Small coils on an electron gun's magnet pole plates shift the beam's spot on the melt. Each coil needs a former that also leads its field into the plate.

- Winding: 150 turns of 0.6 mm enamelled wire, carrying 1 A at up to 150 Hz. It is wound directly on this part.
- Pole plate: magnetic steel, 4.76 mm thick, with a tapped M4 hole through it, 13 mm below the plate's upper edge. The part sits flat on the plate's outer face and should not rise above that edge.
- Environment: ultra-high vacuum, baked at 150 °C. No trapped air, and nothing that could cut the enamel.
- Quantity: two coils per gun and two guns per system make 20 a year.

Former and iron core can be one piece if the metal is magnetic and clean in vacuum. Stainless 430 is both; 304L would not lead the field. A spool is a plain lathe job from bar.

The core is 9 mm across between two cheeks of 22 mm, which are 1.5 mm thick and 13 mm apart. That gives a winding space of 6.5 × 13 = 84 mm². The wire needs 150 × 0.6² = 54 mm², so there is room for enamel and uneven layers. With its 11 mm radius the spool stays 2 mm below the plate's upper edge.

A 4.4 mm hole runs through the middle, so one M4 screw clamps the spool and presses its flat cheek on the plate, where the field crosses. The spool is 16 mm long: a 20 mm screw leaves 4 mm in the plate's thread. The screw is drilled through, but its bore does not reach the gap around its shank. That gap empties along the thread, because the plate's hole is open at the far side, so no air stays trapped.

Tumbling takes off the burrs that would cut the enamel.

The model, in OpenSCAD:

```openscad
// Sweep core. A spool on each pole plate. Driven alike, the two coils move the spot along the pocket; driven against each other, across it.

$fn = 96;

CLEAR_4 = 4.4;
COIL_D = 22;
COIL_L = 13;
COIL_CORE = 9;
COIL_CHEEK = 1.5;

end = COIL_L + 2 * COIL_CHEEK;

// Revolves (diameter, z) corners about z.
module lathe(profile) {
    rotate_extrude()
        polygon([for (corner = profile) [corner[0] / 2, corner[1]]]);
}

lathe([
    [CLEAR_4, 0],
    [COIL_D, 0],
    [COIL_D, COIL_CHEEK],
    [COIL_CORE, COIL_CHEEK],
    [COIL_CORE, end - COIL_CHEEK],
    [COIL_D, end - COIL_CHEEK],
    [COIL_D, end],
    [CLEAR_4, end]
]);
```
